A clamp lever in the top of a drilling machine's column needs a fixed pivot. This post provides it.
- It stands on a machined cast-iron floor at least 55 mm thick. Its axis is 93 mm from the column's axis, and 55 mm from the wall behind it.
- The lever's pivot is 155 mm above the floor, on a hardened 12 mm pin that is fixed in the lever.
- The lever's forked end straddles the post with a gap of 20.2 mm. Its cheeks reach from 12 mm below the pivot to 15 mm above, and the lever tilts by 1 degree.
- The clamp lifts the lever's far end with 22 kN, 83 mm beyond the column's axis, and a stem holds it down on that axis. So the post is pressed down with 22 x 83/93 = 19.6 kN.
- Yearly need: 120. The space is covered and dry.

The post is only ever pressed into its floor, so the thread below has nothing to do but keep it in place. An M16 stud, 28 mm long, is enough. The load goes through the shoulder: a 34 mm body around a 16 mm hole bears on the iron with 19.6 kN / 707 mm² = 28 MPa.

I turn it from bright C45 bar and mill two flats at the top. They leave a tongue 20 mm thick, which has 0.2 mm of play in the lever's fork. The pin presses on it with 19.6 kN / (12 x 20 mm) = 82 MPa, which suits steel for a joint that tilts by one degree. The hole is 12.1 mm, so the pin turns here and not in the lever.

The flats start 18 mm below the pivot. The lever's cheeks reach down 12 mm, so 6 mm stays free under them as the lever tilts.

The thread comes tight at a chance angle. If the flats were cut beforehand, the post might have to be turned back by up to half a turn to meet the fork, which would lift its shoulder by up to 1 mm and put the 19.6 kN on the thread. So I cut the flats and the hole last: I screw the turned post tight into its own column, mark the line to the column's axis on its top, then mill the flats along that line and drill the hole square to it. Each post then stays with its column, and is screwed tight to the same mark.

CAD program (FreeCAD, mm):

```python
"""Lever post."""

import FreeCAD as App
import Part
from FreeCAD import Vector

WELL_Z = 2000
LEVER_Z = 2155

high = LEVER_Z - WELL_Z
top = high + 14
lead = 1.5
pitch = 2

# DIN 76: the groove in which a thread ends
relief = 2 * pitch
relief_radius = 16 / 2 - 0.75 * pitch

# Threaded end, from the tip up to the shoulder at z = 0
tip = Part.makeCone(8 - lead, 8, lead, Vector(0, 0, -28))
thread = Part.makeCylinder(8, 28 - lead - relief, Vector(0, 0, -28 + lead))
neck = Part.makeCylinder(relief_radius, relief, Vector(0, 0, -relief))

# Post
body = Part.makeCylinder(17, top - lead)
crown = Part.makeCone(17, 17 - lead, lead, Vector(0, 0, top - lead))
post = body.multiFuse([crown, neck, thread, tip]).removeSplitter()

# Flats on both sides of the head, and the cross hole;
# cut last, to a line marked with the post screwed tight in its own column
for x in (-30, 10):
    post = post.cut(Part.makeBox(20, 40, 32, Vector(x, -20, high - 18)))
post = post.cut(Part.makeCylinder(12.1 / 2, 40, Vector(-20, 0, high), Vector(1, 0, 0)))

result = post
Part.show(result)
```
